Background: in a classroom robot, a lithium pouch cell rests on a foam pad that has windows for screw heads. This layer lies between pad and cell.
- It bonds the cell, 30 x 40 mm and 22 g, to the pad, which has the same outline.
- It bridges the pad's windows, the largest 7.6 x 5 mm, so that the pouch has an unbroken bed.
- A teacher must be able to free the cell without prying, since a bent pouch is dangerous. The cell's leads leave at the front, so access is from the rear, at one of its 40 mm edges.
- The battery cover's wall stands 5.5 mm behind that edge. A screw boss begins 8 mm to one side of the centre line.
- Cell, pad and this layer have 13 mm of height; the cell takes 9 and the pad 2.
- 150 a year.

Holding the cell and letting it go again are opposite demands. Stretch-release foam tape meets both: it bonds firmly, and lets go when it is pulled out lengthwise.

The sheet has the cell's full 30 x 40 outline and no openings but two slits, 0.2 mm wide and too narrow for the pouch to sink into, so it closes the pad's windows. It is 1 mm thick. With pad and cell the stack is 12 mm high, which leaves 1 mm under the cover for the pouch to swell.

The pull tab is part of the same sheet, in the middle of the rear edge. It is 10 mm wide, enough for two fingers, and passes the screw boss by 3 mm. It projects 5 mm, which leaves 0.5 mm to the cover's wall. The tab keeps its liners so that it doesn't stick. All outer corners but those at the slits' mouths have 2 mm radii. The shape is laser cut.

The tab can't draw out an uncut sheet: it has a quarter of the sheet's 40 mm width, so it carries four times the sheet's stress and tears at its inner corners before the sheet lets go, which leaves the pouch to be pried off. The two slits therefore carry the tab's sides on towards the front edge, which gives a strip 10 mm wide and 35 mm long with the tab, under the same stress all along. They stop 0.5 mm short of the front edge. The two ties left there keep the sheet in one piece while it is laid; they have a tenth of the strip's section and tear at the pull.

The side pieces, 14.8 mm wide each, keep their upper liner, whose thickness the foam takes up. So only the strip holds the cell, and draws out between them. It has 300 mm² on the cell and, less the largest window's 38 mm², 262 mm² on the pad; the cell's 22 g load that with under 1 kPa. Try the pull on the real pad with a dummy block before a cell is stuck down.

The part in FreeCAD (millimetres):

```python
"""Cell mat. Stretch-release foam tape that closes the windows under the pouch; a pull on its tab, which keeps its liners, draws out a strip of the tab's width and frees the cell.
The side pieces keep their upper liner, so that only the strip holds the cell.
x points forward, so the tab is at -x; the origin lies in the underside, on the centre line, 2 mm behind the cell's middle."""

import FreeCAD as App
import Part
from FreeCAD import Vector

DECK_X = 2
CELL = (30, 40, 9)  # 904030 pouch cell
FOAM_R = 2
MAT_T = 1
PULL_TAB = (5, 10)
SLIT_W, TIE = 0.2, 0.5  # one laser kerf; left uncut at the front edge, tears at the pull


def rounded_plate(length, width, x):
    """Foam plate with round corners, centred on (x, 0)."""
    box = Part.makeBox(length, width, MAT_T, Vector(x - length / 2, -width / 2, 0))
    return box.makeFillet(FOAM_R, [e for e in box.Edges if e.BoundBox.ZLength > MAT_T / 2])


mat = rounded_plate(CELL[0], CELL[1], DECK_X)
mat = mat.fuse(rounded_plate(2 * PULL_TAB[0], PULL_TAB[1], DECK_X - CELL[0] / 2)).removeSplitter()

# slits carry the tab's sides on from the rear edge
for s in (1, -1):
    y = s * (PULL_TAB[1] + SLIT_W) / 2
    mat = mat.cut(Part.makeBox(CELL[0], SLIT_W, MAT_T, Vector(DECK_X - CELL[0] / 2 - TIE, y - SLIT_W / 2, 0)))

result = mat.removeSplitter()
Part.show(result)
```
